The body of a firefighting drone is a flat box between two plates. This part closes its rear side and carries the canopy's hinges and a key switch.

1. The plates are 50 mm apart. Corner blocks leave 256 mm between them.
2. The outer face is flush with the plates' edges. Each plate has M3 clearance holes 11 mm in from that face, at the middle and 72 mm to each side.
3. Two hinges are screwed on from outside with M3 screws, 15 mm above mid-height, at 68 and 92 mm on both sides of the middle. Each screw pulls with up to 60 N.
4. A sealed switch with a 16 mm barrel and a 20 mm flange sits in the centre.
5. Sockets inside begin 17 mm behind the outer face.
6. Outdoors, IP65.
7. 200 a year. The box's other three sides have the same height and length, so 800 walls in all.

Eight hundred walls of 256 mm are 205 m a year, enough for an extrusion die, so one channel section in 6063-T6 serves all four sides. Its flanges reach 16 mm inward, just short of the sockets, and their 4.5 mm lips take the plates' M3 threads directly; no brackets are needed.

The outside has nine ribs, 2 mm deep. Between them the web is 2.5 mm, which saves mass and still gives the hinge screws five full turns of M3 thread. The hinge row, 15 mm up, is centred on a rib, so the screws don't bend the leaves into a gap.

A switch flange can't seal across ribs. I mill them off over a 24 mm circle, which leaves a flat seat round the 16.2 mm hole. After sawing, the rest is drilling and tapping from three sides, then anodising.

CAD program (CadQuery, mm):

```python
"""Rear wall."""

import cadquery as cq

WALL_H = 50
WALL_HALF, WALL_WEB, WALL_FLANGE, WALL_LIP = 128, 4.5, 16, 4.5
RIBS, RIB_PITCH, RIB_DEPTH = 9, 5, 2
WALL_SCREWS, WALL_SCREW_IN = (-72, 0, 72), 11
SWITCH_SEAT = 24  # the ribs are milled off under the arming switch, so that its seal closes
LID_HINGE_X = 80
LID_HINGE_HOLES = (-12, 12)
LID_WALL_Z = 3 * RIB_PITCH  # the fixed leaves are screwed into the crest of a rib


def wall_section():
    """The ribbed extrusion as (y, z); the crests lie on y = 0 and the flanges point to -y."""
    top, first = WALL_H / 2, -(RIBS - 0.5) * RIB_PITCH / 2
    ribs = [p for k in range(RIBS) for z in [first + k * RIB_PITCH] for p in ((-RIB_DEPTH, z), (0, z), (0, z + RIB_PITCH / 2), (-RIB_DEPTH, z + RIB_PITCH / 2))]
    back = [(-RIB_DEPTH, top), (-WALL_FLANGE, top), (-WALL_FLANGE, top - WALL_LIP), (-WALL_WEB - 1, top - WALL_LIP), (-WALL_WEB, top - WALL_LIP - 1)]
    return ribs + back + [(y, -z) for y, z in back[::-1]]


WALL_CROSS_HOLES = [  # x, z, diameter
    (side * LID_HINGE_X + x, LID_WALL_Z, 3) for side in (1, -1) for x in LID_HINGE_HOLES
] + [(0, 0, 16.2)]


def make_wall():
    wall = cq.Workplane("YZ").polyline(wall_section()).close().extrude(WALL_HALF, both=True)
    screws = (
        cq.Workplane("XY", origin=(0, 0, -WALL_H / 2))
        .pushPoints([(x, -WALL_SCREW_IN) for x in WALL_SCREWS])
        .circle(3 / 2)
        .extrude(WALL_H)
    )
    wall = wall.cut(screws)
    for x, z, d in WALL_CROSS_HOLES:
        wall = wall.cut(cq.Workplane("XZ").center(x, z).circle(d / 2).extrude(WALL_WEB))
    return wall.cut(cq.Workplane("XZ").circle(SWITCH_SEAT / 2).extrude(RIB_DEPTH))


result = make_wall()
```
